Two of these rods keep a robot's rising deck from swaying. Heights are above the floor, with the deck lowered.

- Each slides in a fixed oil-free bronze sleeve with a 25 mm bore, from 81 to 126 mm.
- Its top sits in a crosshead: a 25 mm socket from 131 up to 135 mm, with a hole for an M10 screw from above. The screw reaches 17.5 mm into the rod.
- The crosshead rises 55 mm, and may overrun by 4 mm at each end.
- At the upper overrun the rod must still reach down to the sleeve's lower end, and it must never come closer than 18 mm to the floor.
- Level load: 0.9 kN a rod, acting 9 mm below the crosshead's underside.
- The rod goes into its sleeve blind, from above.
- 3,000 a year.

The two end positions fix the length. Raised by 59 mm, the lower end must still reach the sleeve's bottom at 81 mm, so it starts at 22 mm. Lowered by 4 mm it stands at 18 mm, just at the limit. Up to the socket's end at 135 mm, that makes 113 mm.

Strength is no issue. With the deck raised, the load acts about 51 mm above the sleeve: 0.9 kN × 51 mm = 46 N·m, or 30 MPa. The sleeve's 25 mm bore sets the diameter, and 24.95 mm leaves a sliding fit.

The bronze needs a hard, smooth partner, so the rod is 42CrMo4, turned from bar on a centre, induction-hardened and ground. The same diameter runs into the socket, so there is no shoulder to turn. An M10 thread, 21 mm deep, takes the screw. The lower end tapers by 1 mm over 2 mm to find the sleeve.

The model, in OpenSCAD:

```openscad
// Guide rod.

$fn = 96;

GUIDE_D = 25;
GUIDE_Z = [22, 135];
PITCH = 1.5;  // M10
LEAD = 0.5;  // lead-in chamfer of seats and shaft ends
eps = 0.01;

function size(span) = span[1] - span[0];

function drilled_depth(deep) = deep + 3 * PITCH;

module tapped(d, deep) {
    translate([0, 0, -drilled_depth(deep)])
        cylinder(h = drilled_depth(deep) + eps, d = d - PITCH);
    translate([0, 0, -deep])
        cylinder(h = deep + eps, d = d);
}

// Its lower end, which leads into the sleeve, is z = 0.
module rod(span) {
    rod = GUIDE_D / 2 - 0.025;
    top = size(span);
    rotate_extrude()
        polygon([
            [0, 0],
            [rod - 1, 0],
            [rod, 2],
            [rod, top - LEAD],
            [rod - LEAD, top],
            [0, top]
        ]);
}

difference() {
    rod(GUIDE_Z);
    translate([0, 0, size(GUIDE_Z)])
        tapped(10, 21);
}
```
